A cross slide rides on the carriage of a longer slide; this part joins them. Datum: the carriage's centre, X along the long slide, Y along the cross slide.

- Below: M6 threads at X ±55, Y ±48; 4 mm dowels at X 0, Y ±48.
- Above: the cross slide's flat body, X ±57, ending at Y 120. Its screws come down at X ±17, Y ±30 and ±90; its dowels at X 0, Y −95 and 105.
- Chain brackets on top, with M5 threads underneath: X −66, Y 122 and 211; X −5 and 55, Y 224. They weigh 50 N with their chain.
- Terminal block, M3: X −74, Y 57 and 99. Cable clip, M5: X −77, Y −40.

Load: 330 N down, 80 N m tipping about X, 60 N m about the vertical. Ten a year.

Everything here is a hole in a flat plate, so I laser-cut 8 mm 6061, drill and thread the holes, and mill the dowel slots. The plate is 154 × 340 mm and reaches under the foot of every bracket.

The cross slide's body lies over most of each of the four M6 screws into the carriage. They are countersunk, with heads flush, so the body lies flat. Tipping pulls on two of them: 80 / 0.096 / 2 = 420 N each.

The body's eight screws go into M5 threads in the plate itself. The brackets are screwed from below through 5.5 mm holes.

For each dowel pair there is a round hole and a slot pointing at it, so the slides stay square without an exact distance between pins.

Past Y 120 the plate stands alone. With 50 N at Y 224 the stress is 50 × 104 / (154 × 8² / 6) = 3 MPa. Black anodising finishes it.

The model, in build123d:

```python
"""Saddle."""

from build123d import *

CLEARANCE = {3: 3.4, 4: 4.5, 5: 5.5, 6: 6.6, 8: 9}
COUNTERBORE = {4: 8, 5: 9.5, 6: 11}
DOWEL_D = 4
DOWEL_L = 12
PIN_LEAD_IN = 0.3
DOWEL_SLOT_L, DOWEL_DEEP = 6, DOWEL_L / 2 + 1  # one pin or a spigot locates a part; the pin that clocks it sits in a slot that points there
LONG_Y = 170
CROSS_Y = -220
STACK_X = 610
TOP_HOLES = (110, 96)
SADDLE_T, SADDLE_X, SADDLE_Y = 8, (-86, 68), (-110, 230)
CROSS_FEET, CROSS_DOWELS = [300, 360, 420, 480], (295, 495)
FOOT_SCREWS = 34  # across a stage body
PLATE_T = 10
TOWER_X = 528
TOWER_Y = 280
TOWER_SCREWS = (12, 101)
TOWER_FOOT = (12, 16, 28)
ARM_X = 590
ARM_Y = 394
ARM_FOOT_SCREWS = (15, 75)
JUNCTION_AT = (-74, 78)
JUNCTION_HOLES = 42
P_CLIP_AT = (-77, -40)  # its screw in the saddle: it carries the cross motor's cables over the long stage
UP = (0, 0, 1)
DOWN = (0, 0, -1)
BELOW = (Align.CENTER, Align.CENTER, Align.MAX)
SIDES = (-1, 1)


def facing(out, points):
    """Places on a face, with z pointing out of it."""
    return [Location(Plane(p, z_dir=out)) for p in points]


def grid(dx, dy, z):
    return [(i * dx / 2, j * dy / 2, z) for i in SIDES for j in SIDES]


def span(width):
    return -width / 2, width / 2


def block(xs, ys, zs, mode=Mode.ADD):
    with Locations((min(xs), min(ys), min(zs))):
        Box(*(abs(b - a) for a, b in (xs, ys, zs)), align=Align.MIN, mode=mode)


def drilled(places, d, depth, lead_in=0):
    with Locations(*places):
        Cylinder(d / 2, depth, align=BELOW, mode=Mode.SUBTRACT)
        if lead_in:
            Cone(d / 2, d / 2 + lead_in, lead_in, align=BELOW, mode=Mode.SUBTRACT)


def cleared(places, d, depth, sink=0):
    drilled(places, CLEARANCE[d], depth)
    if sink:
        drilled(places, COUNTERBORE[d], sink)


def reamed_through(places, thick, d=DOWEL_D):
    """H7 holes with a lead-in at each end."""
    drilled(places, d, thick, PIN_LEAD_IN)
    drilled([p * Pos(0, 0, -thick) * Rot(180, 0, 0) for p in places], d, thick, PIN_LEAD_IN)


def dowel_slot(place, depth=DOWEL_DEEP, through=False, d=DOWEL_D):
    """Along x of place, H7 across, with a lead-in at each mouth."""
    length = d + DOWEL_SLOT_L - DOWEL_D
    with BuildSketch(Plane(place)) as slot:
        SlotOverall(length, d)
    extrude(slot.sketch, amount=-depth, mode=Mode.SUBTRACT)
    for end in [place] + [place * Pos(0, 0, -depth) * Rot(180, 0, 0)] * through:
        with BuildSketch(Plane(end)) as lead_in:
            SlotOverall(length + 2 * PIN_LEAD_IN, d + 2 * PIN_LEAD_IN)
        extrude(lead_in.sketch, amount=-PIN_LEAD_IN, taper=45, mode=Mode.SUBTRACT)


TOWER_FEET = facing(DOWN, [(TOWER_X + PLATE_T + TOWER_FOOT[0] / 2 - STACK_X, TOWER_Y + y - LONG_Y, 0) for y in TOWER_SCREWS])
ARM_FEET = facing(DOWN, [(ARM_X + x - STACK_X, ARM_Y - LONG_Y, 0) for x in ARM_FOOT_SCREWS])
SADDLE_HOLES = facing(UP, grid(*TOP_HOLES, SADDLE_T))
SADDLE_PINS = span(TOP_HOLES[1]), [CROSS_Y + x - LONG_Y for x in CROSS_DOWELS]  # of the carriage and of the cross body: a hole and a slot for each pair
SADDLE_SLOTS = [Pos(0, y, SADDLE_T) * Rot(0, 0, 90) for _, y in SADDLE_PINS]

with BuildPart() as saddle:
    block(SADDLE_X, SADDLE_Y, (0, SADDLE_T))
    fillet(saddle.edges().filter_by(Axis.Z), 3)
    drilled(SADDLE_HOLES, CLEARANCE[6], SADDLE_T, (2.24 * 6 - CLEARANCE[6]) / 2)  # ISO 10642
    drilled(facing(UP, [(x, CROSS_Y + y - LONG_Y, SADDLE_T) for x in span(FOOT_SCREWS) for y in CROSS_FEET]), 5, SADDLE_T)
    drilled(facing(UP, [(JUNCTION_AT[0], JUNCTION_AT[1] + y, SADDLE_T) for y in span(JUNCTION_HOLES)]), 3, SADDLE_T)
    drilled(facing(UP, [(*P_CLIP_AT, SADDLE_T)]), 5, SADDLE_T)
    cleared(TOWER_FEET + ARM_FEET, 5, SADDLE_T)
    reamed_through(facing(UP, [(0, y, SADDLE_T) for y, _ in SADDLE_PINS]), SADDLE_T)
    for place in SADDLE_SLOTS:
        dowel_slot(place, SADDLE_T, through=True)

result = saddle.part
```
